The cabinet's voltage transformer turns 10 kV into 100 V for the meters. Please design one half of its closed magnetic core; two equal halves make the core, and we need 800 halves a year.

Take the middle of the coil as datum, its axis level. The coil is wound beforehand and cannot be opened. Its bore is 60 mm and its former 92 mm long. The live primary is 132 mm in outside diameter over the middle 76 mm. The core is earthed and must stay at least 12 mm from that primary.

A steel strap, 16 x 0.5 mm, runs round the outside in the plane of the core and pulls the halves together. Everything is then cast into a resin block 220 mm long along the coil's axis and 160 mm wide, whose underside lies 126 mm below the axis.

The secondary has 270 turns at 50 Hz. The network may rise to 12 kV, and the flux must then stay under 1.5 T.

The coil comes ready wound, so the core has to open. I wind it from 0.3 mm grain-oriented strip, anneal it to take out the winding stress, bond it, cut it across both long legs and grind the cut faces, because any gap there raises the magnetising current. Each half is a U that enters the coil from one end.

The leg is 32 x 45 mm. Steel fills about 95% of that section, or 0.00137 m2. At 100 V the flux is 100/(4.44 x 50 x 270 x 0.00137) = 1.22 T, and at 12 kV 1.46 T, still under 1.5 T. Its diagonal is 55.2 mm, which leaves resin 2.4 mm at each corner in the 60 mm bore.

The assembled window is 110 x 62 mm. It clears the 92 mm former by 9 mm at each end, and puts the lower leg 12 mm from the primary. The outer corners have a 36 mm radius, the 4 mm inner radius plus the 32 mm build of strip, so the strap lies close all the way round.

The part in OpenSCAD (millimetres):

```openscad
// VT core half.

$fn = 180;

VT_WINDOW = [110, 62];
VT_LEG = [32, 45];
eps = 0.01;

module rectangle_rounded(w, h, r) {
    offset(r = r)
        square([w - 2 * r, h - 2 * r], center = true);
}

// The wound core seen along its strip's width, about the middle of its upper leg.
module vt_core_ring() {
    w = VT_WINDOW[0];
    h = VT_WINDOW[1];
    leg = VT_LEG[0];
    translate([0, -(h + leg) / 2])
        difference() {
            rectangle_rounded(w + 2 * leg, h + 2 * leg, leg + 4);
            rectangle_rounded(w, h, 4);
        }
}

// The half of a profile on the +x side.
module right_half() {
    size = 2 * (VT_WINDOW[0] + VT_WINDOW[1] + 2 * VT_LEG[0]);
    intersection() {
        children();
        translate([0, -size / 2])
            square(size);
    }
}

rotate([90, 0, 0])
    linear_extrude(height = VT_LEG[1], center = true)
        right_half()
            vt_core_ring();
```
